A belt drive on a robot's elbow needs its motor mounted so that the belt can be fitted and tensioned. Datum is the driven pulley's axis: 40 teeth, 62.5 mm across. The motor's axis is 64.5 mm to the left. It weighs 1.5 kg, has a 50 mm pilot and four M5 on a 70 circle, and must move 4 mm in and 1 mm out. The flat housing face behind has M4 threads at (−90, ±39), (−48, ±39), (−14, ±50) and (36, ±37). The belt room to be closed is bounded by radii of 44 mm about the datum and 29 about the motor. Fitters must reach the belt at the driven pulley with the motor in place; a separate cover goes over that spot, on the four right-hand screws. 300 a year.

One plate can hold the motor, close the belt room and do the tensioning. It carries M5 threads and an overhung motor, so I make it of 6 mm S235, laser cut and then tapped.

All eight fixing holes are slots, 4.5 mm wide and 5 mm between end centres, placed so that the whole plate slides 4 mm in and 1 mm out. The motor sits in a 50.4 mm hole and needs no adjuster of its own.

Round the driven pulley I cut a window of 41 mm radius, flattened at 24 mm on the motor's side. That leaves about 10 mm round the rest of the pulley to lay the belt on and feel its tension, and a 15 mm bridge beside the motor's hole. The outline is a 102 × 92 mm rectangle joined to a disc of 61 mm radius, which covers the belt room with metal left for the slots.

The part in CadQuery (millimetres):

```python
"""J4 motor plate."""

import math
import cadquery as cq

CLEAR = {3: 3.4, 4: 4.5, 5: 5.5, 6: 6.6, 8: 9, 10: 11, 14: 15.5}

# AC servo motor 60 frame 400 W
J4_SERVO_PILOT = 50
J4_SERVO_CIRCLE = 70
J4_SERVO_SCREW = 5

J4_NOSE_R = 62
BELT_CASE_Y = -102
BELT_CASE_H = 92
J4_PLATE_T = 6
J4_CENTRES = 64.5
J4_SLIDE = (4, 1)
J4_WINDOW = (41, -24)
ELBOW_PLATE_TAPS = [(-90, -39), (-90, 39), (-48, -39), (-48, 39)]
ELBOW_COVER_TAPS = [(-14, -50), (-14, 50), (36, -37), (36, 37)]


def cut_disc(radius, edge):
    """A circle, less what lies to the left of the edge."""
    y = math.sqrt(radius**2 - edge**2)
    return (
        cq.Workplane("XY")
        .moveTo(edge, -y)
        .threePointArc((radius, 0), (edge, y))
        .close()
        .extrude(J4_PLATE_T)
        .edges("|Z")
        .fillet(5)
    )


case = (
    cq.Workplane("XY")
    .center(BELT_CASE_Y / 2, 0)
    .rect(-BELT_CASE_Y, BELT_CASE_H)
    .extrude(J4_PLATE_T)
    .edges("|Z")
    .fillet(4)
)
plate = cq.Workplane("XY").circle(J4_NOSE_R - 1).extrude(J4_PLATE_T).union(case)

# the plate slides to take the belt and to tension it
shift = (J4_SLIDE[1] - J4_SLIDE[0]) / 2
plate = (
    plate.faces(">Z")
    .workplane(origin=(0, 0, 0))
    .pushPoints([(x + shift, y) for x, y in ELBOW_PLATE_TAPS + ELBOW_COVER_TAPS])
    .slot2D(sum(J4_SLIDE) + CLEAR[4], CLEAR[4])
    .cutThruAll()
)

# here the belt is laid on, seen and tried
plate = plate.cut(cut_disc(*J4_WINDOW))

# motor pilot and taps
plate = (
    plate.faces(">Z")
    .workplane(origin=(-J4_CENTRES, 0, 0))
    .circle((J4_SERVO_PILOT + 0.4) / 2)
    .cutThruAll()
    .polarArray(J4_SERVO_CIRCLE / 2, 45, 360, 4)
    .circle(J4_SERVO_SCREW / 2)
    .cutThruAll()
)

result = plate
```
